At the fingertip end of each row of bellows on a pneumatic glove, the last neck is shut by a plug. Design what holds that end on the cloth.

From the plug flange's middle, on the centre line, with x toward the fingertip, y left and z away from the skin:
- the neck comes from behind, 8.6 mm across, plain from x = -6.8 to -3.95 between swellings of up to 9.4 mm
- the plug's flange, 8.5 mm across, ends at x = 0.5
- the cloth lies 11.5 mm below, on a 54 mm convex radius behind the datum; ahead of it the cloth runs straight on four of the six rows and curves on a little on two
- a pocket's seam passes, at the nearest, 10 mm to the side and 11 mm ahead
- a clip 2.2 mm wide holds the neck: 1.6 mm eye at y 6.4, z 1.2; hook face from y -5.7, z -2.6 to y -4.85, z -2.45

At 150 kPa the bellows pushes outward with 25 N in all, 7 N of it on the plug; the neck's end rests on the plug's flange. The piece is fixed on before the bellows are laid in from above. It gets wet. 120,000 a year.

Two things must be held: the neck, and a plug that the air tries to blow out. The neck lies in one open cradle between cheeks, with a pin for the clip's eye and a raked tooth for its hook. The plug is backed by an end wall 1.6 mm thick, starting 0.1 mm ahead of its flange. If all 25 N reach the wall through the flange's lower half, about 3.6 mm up, the root sees 25 x 3.6 / 2.7 mm³ = 33 MPa, which PA6 carries as a proof load.

The wall reaches only to the centre line, so the chain still drops in from above.

It is injection moulded. The clip's slot runs out through the foot, so the mould reaches under pin and tooth without slides.

The foot is curved behind and flat ahead, like the cloth on most rows; on the other two the soft cloth follows the foot. Its front end is rounded at 7.5 mm and stops 1.8 mm short of the pocket's seam. A grooved flange at each end takes a bar tack; the front groove is the shorter, to fit the rounded end. The hollow post drains through a 2 mm hole.

The model, in FreeCAD:

```python
"""Tip seat."""

import math
import FreeCAD as App
import Part
from FreeCAD import Vector

FOLDS = 10
PITCH = 3.3
CURVE = 45
CURVE_RADIUS = FOLDS * PITCH / math.radians(CURVE)
NECK_LENGTH = 9.25
FLANGE = 1
STATION = 2 * NECK_LENGTH + FLANGE  # the rigid length between two bellows
LEAD_IN = 0.5
DRAFT = 1
AXIS_HEIGHT = 11.5  # the chain's centre line over the cloth
CRADLE_AT, CRADLE_WIDTH = 5.3, 2.4
CRADLE_D = 8.6  # a neck swells to 8.6 on its spigot
CHEEK, CHEEK_BORE = 1, 10  # a cheek at each side of a cradle guides the clip, shields its hook and braces the foot
PIN_AT, PIN_D, BOSS_D = (6.4, 1.2), 1.5, 2.4  # the hinge, at the left
LIP_DEPTH, LIP_OUT = 0.9, 5.6
TOOTH_ROOT, TOOTH_DEPTH, TOOTH_RAKE = 4.8, 2.4, 10  # the catch, at the right; its rake draws the hook in
POST_WIDTH, POST_WALL, DECK_DEPTH, DRAIN_D = 6.4, 1.1, 5.8, 2  # the hollow post drains through its deck
END_WALL_AT, END_WALL = 1.4, 1.6
FOOT_WIDTH, FOOT_THICKNESS, FOOT_RADIUS = 16, 1.4, 2.5
SEWING_FLANGE, TACK_AT = 7, 4.5  # the foot runs out this far beyond the walls at each end, and is bar tacked this far from the nearest wall
TACK_LENGTH, TIP_TACK_LENGTH, TACK_GROOVE, TACK_WEB = 13, 9, 2, 0.6  # the needle goes through the floor of a groove, in which the thread lies
STATION_RADIUS = CURVE_RADIUS + STATION / 2 / math.tan(math.radians(CURVE) / 2)  # a chain's stations lie on this circle
KNIT_RADIUS = STATION_RADIUS - AXIS_HEIGHT  # and the knit's outer face on this one


def round_knit(angle):
    """From one place on the curved knit to the place that far ahead."""
    return App.Placement(Vector(0, 0, 0), App.Rotation(Vector(0, 1, 0), angle), Vector(0, 0, -KNIT_RADIUS))


def flipped(points):
    return [(-x, r) for x, r in points[::-1]]


YOKE_LENGTH, YOKE_HALF, SEAT_DEPTH = CRADLE_WIDTH + 2 * CHEEK, PIN_AT[0] + BOSS_D / 2, AXIS_HEIGHT + 3
TOOTH_TIP = (-LIP_OUT, -TOOTH_DEPTH - (LIP_OUT - TOOTH_ROOT) * math.tan(math.radians(TOOTH_RAKE)))
LEAN = math.tan(math.radians(DRAFT))


def line(a, b):
    return Part.LineSegment(Vector(*a), Vector(*b)).toShape()


def arc(a, b, c):
    return Part.Arc(Vector(*a), Vector(*b), Vector(*c)).toShape()


def across(points, half):
    """A prism along y, from its outline in x and z."""
    corners = [Vector(x, -half, z) for x, z in points]
    return Part.Face(Part.makePolygon(corners + corners[:1])).extrude(Vector(0, 2 * half, 0))


def slot_wire(length, width, z):
    """A slot along y."""
    r, y = width / 2, (length - width) / 2
    return Part.Wire([
        arc((r, y, z), (0, y + r, z), (-r, y, z)),
        line((-r, y, z), (-r, -y, z)),
        arc((-r, -y, z), (0, -y - r, z), (r, -y, z)),
        line((r, -y, z), (r, y, z)),
    ])


def rounded_wire(length, width, r, z):
    """A rectangle with round corners."""
    x, y, k = length / 2, width / 2, r * (1 - math.sqrt(0.5))
    return Part.Wire([
        line((-x + r, -y, z), (x - r, -y, z)),
        arc((x - r, -y, z), (x - k, -y + k, z), (x, -y + r, z)),
        line((x, -y + r, z), (x, y - r, z)),
        arc((x, y - r, z), (x - k, y - k, z), (x - r, y, z)),
        line((x - r, y, z), (-x + r, y, z)),
        arc((-x + r, y, z), (-x + k, y - k, z), (-x, y - r, z)),
        line((-x, y - r, z), (-x, -y + r, z)),
        arc((-x, -y + r, z), (-x + k, -y + k, z), (-x + r, -y, z)),
    ])


def under_seat(lift=0):
    """All that lies under a seat, up to that height over the knit; ahead of x = 0 it is flat under a tip seat."""
    r, y, z = KNIT_RADIUS + lift, -2 * FOOT_WIDTH, -STATION_RADIUS
    s = r * math.sqrt(0.5)
    outline = Part.Wire([
        arc((-r, y, z), (-s, y, z + s), (0, y, z + r)),
        line((0, y, z + r), (r, y, z + r)),
        line((r, y, z + r), (r, y, z)),
        line((r, y, z), (-r, y, z)),
    ])
    return Part.Face(outline).extrude(Vector(0, 4 * FOOT_WIDTH, 0))


def yoke(bore):
    """A cradle between two cheeks, with the hinge pin at its left and the catch's tooth at its right."""
    (pin_y, pin_z), inner, base = PIN_AT, CHEEK_BORE / 2, YOKE_HALF + SEAT_DEPTH * LEAN
    x = -YOKE_LENGTH
    points = [
        (pin_y - BOSS_D / 2, pin_z), (inner, -LIP_DEPTH),
        (-inner, -LIP_DEPTH), (-inner - LEAD_IN, 0), (-YOKE_HALF, 0), (-base, -SEAT_DEPTH),
        (base, -SEAT_DEPTH), (YOKE_HALF, pin_z),
    ]
    outline = Part.makePolygon([Vector(x, y, z) for y, z in points])
    boss = arc((x, YOKE_HALF, pin_z), (x, pin_y, pin_z + BOSS_D / 2), (x, pin_y - BOSS_D / 2, pin_z))
    body = Part.Face(Part.Wire(outline.Edges + [boss])).extrude(Vector(2 * YOKE_LENGTH, 0, 0))
    side = [(YOKE_LENGTH / 2 - SEAT_DEPTH * LEAN, SEAT_DEPTH), (YOKE_LENGTH / 2 + SEAT_DEPTH * LEAN, -SEAT_DEPTH)]
    body = body.common(across(side + flipped(side), FOOT_WIDTH))
    body = body.cut(Part.makeCylinder(bore / 2, 2 * YOKE_LENGTH, Vector(-YOKE_LENGTH, 0, 0), Vector(1, 0, 0)))
    for at in (CRADLE_WIDTH / 2 + CHEEK, -CRADLE_WIDTH / 2 - CHEEK):  # room for the beads
        body = body.cut(Part.makeCylinder(inner, 2 * CHEEK, Vector(at - CHEEK, 0, 0), Vector(1, 0, 0)))
    return body


def clip_way():
    """The slot between two cheeks, all round the cradle; it widens by its draft and runs out through the foot, where the mould reaches under pin and tooth."""
    post = [(POST_WIDTH / 2, -SEAT_DEPTH), (POST_WIDTH / 2, -DECK_DEPTH)]
    lips = [(LIP_OUT, -DECK_DEPTH), (LIP_OUT, -LIP_DEPTH), (-LIP_OUT + LEAD_IN, -LIP_DEPTH), (-LIP_OUT, -LIP_DEPTH - LEAD_IN), TOOTH_TIP, (-TOOTH_ROOT, -TOOTH_DEPTH), (-TOOTH_ROOT, -DECK_DEPTH)]
    corners = [Vector(-CRADLE_WIDTH, y, z) for y, z in post + lips + flipped(post)]
    cradle = Part.Face(Part.makePolygon(corners + corners[:1])).extrude(Vector(2 * CRADLE_WIDTH, 0, 0))
    pin = Part.makeCylinder(PIN_D / 2, 2 * CRADLE_WIDTH, Vector(-CRADLE_WIDTH, *PIN_AT), Vector(1, 0, 0))
    wall = [(CRADLE_WIDTH / 2, SEAT_DEPTH), (CRADLE_WIDTH / 2, TOOTH_TIP[1]), (CRADLE_WIDTH / 2 + (SEAT_DEPTH + TOOTH_TIP[1]) * LEAN, -SEAT_DEPTH)]
    return across(wall + flipped(wall), FOOT_WIDTH).cut(cradle).cut(pin)


first, last = -CRADLE_AT - YOKE_LENGTH / 2, END_WALL_AT + END_WALL / 2
middle, length = (first + last) / 2, last - first

part = Part.makeBox(length + 2 * SEWING_FLANGE, FOOT_WIDTH, SEAT_DEPTH, Vector(first - SEWING_FLANGE, -FOOT_WIDTH / 2, -SEAT_DEPTH))
rear = [e for e in part.Edges if abs(e.CenterOfMass.z + SEAT_DEPTH / 2) < 0.01 and e.CenterOfMass.x < middle]
part = part.makeFillet(FOOT_RADIUS, rear)
part = part.common(under_seat(FOOT_THICKNESS))

spread = 2 * FOOT_THICKNESS * math.tan(math.radians(20))
for x in (first - TACK_AT, last + TACK_AT):
    straight = x > 0
    place = App.Placement(Vector(x, 0, 0), App.Rotation()) if straight else round_knit(math.degrees(math.asin(x / KNIT_RADIUS)))
    tack = TIP_TACK_LENGTH if straight else TACK_LENGTH
    groove = Part.makeLoft([
        slot_wire(tack, TACK_GROOVE, TACK_WEB),
        slot_wire(tack + spread, TACK_GROOVE + spread, TACK_WEB + FOOT_THICKNESS),
    ], True, True)
    place = App.Placement(Vector(0, 0, -AXIS_HEIGHT), App.Rotation()) * place
    part = part.cut(groove.transformed(place.toMatrix()))

post = Part.makeBox(length, POST_WIDTH, SEAT_DEPTH - DECK_DEPTH, Vector(first, -POST_WIDTH / 2, -SEAT_DEPTH))
part = part.fuse(post).removeSplitter()
part = part.fuse(yoke(CRADLE_D).translated(Vector(-CRADLE_AT, 0, 0))).removeSplitter()
part = part.cut(clip_way().translated(Vector(-CRADLE_AT, 0, 0)))

inset = DECK_DEPTH * LEAN
x, y = END_WALL / 2, POST_WIDTH / 2
end_wall = Part.makeWedge(-x, -DECK_DEPTH, -y, -y + inset, -x + inset, x, 0, y, y - inset, x - inset)
end_wall = end_wall.rotated(Vector(0, 0, 0), Vector(1, 0, 0), 90)
part = part.fuse(end_wall.translated(Vector(END_WALL_AT, 0, 0))).removeSplitter()

hollow_length, hollow_width = length - 2 * POST_WALL, POST_WIDTH - 2 * POST_WALL
inset = (SEAT_DEPTH - DECK_DEPTH - POST_WALL) * LEAN
hollow = Part.makeLoft([
    rounded_wire(hollow_length, hollow_width, POST_WALL / 2, -SEAT_DEPTH),
    rounded_wire(hollow_length - 2 * inset, hollow_width - 2 * inset, POST_WALL / 2 - inset, -DECK_DEPTH - POST_WALL),
], True, True)
part = part.cut(hollow.translated(Vector(middle, 0, 0)))
part = part.cut(Part.makeCylinder(DRAIN_D / 2, 3 * POST_WALL, Vector(middle + POST_WALL, 0, -DECK_DEPTH - 1.5 * POST_WALL)))
part = part.cut(under_seat())

result = part.removeSplitter()
Part.show(result)
```
